Dirty water and air leave the squeegee of a floor-scrubbing robot through this piece. It stands over a 28 mm hole in the flat top of a 4 mm stainless beam. A suction hose with a 32 mm bore and a cuff 28 mm long is pushed on and held by a 9 mm wide clamp. The hose comes from ahead, so the spout must lean forward 25° from upright. As the squeegee drops and swings, the hose tugs at the end with up to 50 N. Water, grit and detergent pass all day. Build 1,000 a year.

A hose needs a round end of its own bore, and standard 32 × 1.5 mm tube in stainless 304 has just that. It welds to the beam without a change of metal. The only work is sawing and deburring: one square cut and one mitre of 25°, which gives the lean without a bend that could catch debris.

The axis is 50 mm long from the beam. The mitre takes 7.5 mm off the short side, which leaves 42.5: enough for the 28 mm cuff, with room below it for the weld and a screwdriver at the clamp.

The 29 mm bore is a little wider than the beam's hole, so nothing hangs up on an edge as it enters the tube. A tug of 50 N at the end makes 2.5 N m, or about 2.4 MPa. The wall is thus set by welding and knocks, not by load.

The part in CadQuery (millimetres):

```python
"""Suction spout. The tube stands upright here, with z along its axis, and the beam's top is the tilted cut through the origin; the robot's front is toward -x."""

import cadquery as cq

SPOUT_D = 32
SPOUT_WALL = 1.5
SPOUT_LEAN = 25
SPOUT_L = 50


def ring_piece(bore, outer, z0, z1):
    return (
        cq.Workplane("XY", origin=(0, 0, z0))
        .circle(outer / 2)
        .circle(bore / 2)
        .extrude(z1 - z0)
    )


def make_suction_spout():
    below_beam_top = (
        cq.Workplane("XY")
        .transformed(rotate=(0, SPOUT_LEAN, 0))
        .rect(4 * SPOUT_D, 4 * SPOUT_D)
        .extrude(-2 * SPOUT_D)
    )
    return ring_piece(SPOUT_D - 2 * SPOUT_WALL, SPOUT_D, -20, SPOUT_L).cut(below_beam_top)


result = make_suction_spout()
```
